- Carries sensors, brake solenoid, circuit board and lid posts inside a robot joint.
- Datum: joint axis; 0° points to the side port.
- Centred by a 37 x 4 mm bearing on the axis.
- Stands on three M3 standoffs: radius 38, at 60°, 180°, 300°.
- Takes M3 studs: five lid posts at radius 62 (24°, 96°, 168°, 240°, 312°); three board spacers at radius 27 (60°, 180°, 300°).
- Solenoid on top: 3 mm rod through at radius 35, 120°; M2 screws from below, 5 mm to either side.
- Disc reader below: M2, 31.5 mm out along 226°, 5 mm to either side.
- Ring reader above: M2, 26 mm out along 159°, 3.5 mm to either side.
- Heat block above: M3 from below, radius 31, 277°.
- A 5.5 mm wire bundle passes 36.5 mm out at 0°, and is tied to an edge 3 to 6 mm thick.
- Housing wall: radius 71.5.
- Light loads; 6,000 a year.

Everything mounts on one flat level, so this is a blank from 5052 sheet. At 6,000 a year a compound die pays, for the outline and a rough centre hole. The small holes, 2.4 to 3.6 mm, are narrower than the sheet is thick, which is hard on punches, so they are drilled on the mill, along with the bearing seat and the threads.

The sheet is 4 mm thick, the bearing's own width, and the wire tie clips onto it. The seat is 37.03 mm. The standoff holes are 3.4 mm for M3, so the bearing centres the plate before the screws clamp it.

The middle is a disc of radius 44.5. Five arms 14 mm wide carry the lid posts and end at radius 69, which is 2.5 mm from the housing. Between the arms the room stays open. On the port side the disc is cut flat 29 mm from the axis, so the wires pass and the tie has a straight edge.

Posts and spacers screw straight into the plate. The solenoid's rod has a 3.6 mm hole, 0.3 mm clear all round.

CAD program (CadQuery, mm):

```python
"""Large support plate. It carries the solenoid, both encoders' sensors, the board and the lid's posts; its bearing centres it on the wire tube."""

import math
import cadquery as cq

CLEAR = {2: 2.4, 2.5: 2.9, 3: 3.4, 4: 4.5, 5: 5.5, 6: 6.6, 8: 8.5}
PIN_ANGLE = 120
ROD_D = 3
ROD_OFFSET = 1
SOLENOID_SCREWS = [(0, -5), (0, 5)]
MOUNT_ANGLES = (60, 180, 300)
PLATE_T, PLATE_FLAT = 4, 29  # as thick as the wire tube's bearing is wide
SENSOR_ANGLE = 226
SENSOR_SCREWS = [(5, -5), (5, 5)]
READER_ANGLE = 159
READER_SCREWS = [(4, -3.5), (4, 3.5)]
BOARD_MOUNT_R = 27
HEAT_AT = (31, 277)


def polar(r, degrees):
    return r * math.cos(math.radians(degrees)), r * math.sin(math.radians(degrees))


class ArmShaft:
    """What turns with the motor in base, shoulder and elbow; radii"""
    star_tip = 32
    disc_r, magnet_r, mount_r = 29, 22, 38
    ring_bearing_r = 18.5


class Joint:
    """A joint module. Its origin is where the port's axis meets its own; +z points to the lid and +x to the port."""

    def __init__(j):
        j.pin_r = j.shaft.star_tip + 2
        j.rod_r = j.pin_r + ROD_OFFSET
        j.sensor_r, j.plate_r = j.shaft.disc_r - 2.5, j.shaft.mount_r + 6.5


class Large(Joint):
    """Base and shoulder."""
    shaft = ArmShaft
    r = 75.5
    post_r, post_angles, post_arm = 62, (24, 96, 168, 240, 312), 14


LARGE = Large()


def around(r, degrees, z=0):
    return cq.Location((0, 0, 0), (0, 0, 1), degrees) * cq.Location((r, 0, z))


def on_deck(r, degrees, spots):
    """Where the screws of a part fall that stands at that radius and angle."""
    return [(around(r, degrees) * cq.Location((x, y, 0))).toTuple()[0][:2] for x, y in spots]


def support_plate_holes(j):
    """The bearing's seat, drilled holes and threads, each as (diameter, places)."""
    s = j.shaft
    board, heat = [polar(BOARD_MOUNT_R, a) for a in MOUNT_ANGLES], [polar(*HEAT_AT)]
    drilled = [(CLEAR[3], [polar(s.mount_r, a) for a in MOUNT_ANGLES] + heat), (ROD_D + 0.6, [polar(j.rod_r, PIN_ANGLE)]), (CLEAR[2], on_deck(j.rod_r, PIN_ANGLE, SOLENOID_SCREWS))]
    threads = [(3, [polar(j.post_r, a) for a in j.post_angles] + board),
               (2, on_deck(j.sensor_r, SENSOR_ANGLE, SENSOR_SCREWS) + on_deck(s.magnet_r, READER_ANGLE, READER_SCREWS))]
    return [(2 * (s.ring_bearing_r + 0.015), [(0, 0)])], drilled, threads


j = LARGE

plate = cq.Workplane("XY").circle(j.plate_r).extrude(PLATE_T)
plate = plate.cut(  # the wires pass here
    cq.Workplane("XY", origin=(PLATE_FLAT, 0, 0)).box(j.r, 2 * j.r, PLATE_T, centered=(False, True, False))
)

arm = cq.Workplane("XY").slot2D(j.post_r + j.post_arm, j.post_arm).extrude(PLATE_T)
for a in j.post_angles:
    plate = plate.union(cq.Workplane(obj=arm.val().moved(around(j.post_r / 2, a))))

for d, places in sum(support_plate_holes(j), []):
    plate = plate.faces(">Z").workplane(origin=(0, 0, 0)).pushPoints(places).hole(d)

cone = cq.Solid.makeCone(j.shaft.ring_bearing_r, j.shaft.ring_bearing_r + 0.3, 0.3, pnt=cq.Vector(0, 0, PLATE_T - 0.3))
plate = plate.cut(cq.Workplane(obj=cone))

result = plate
```
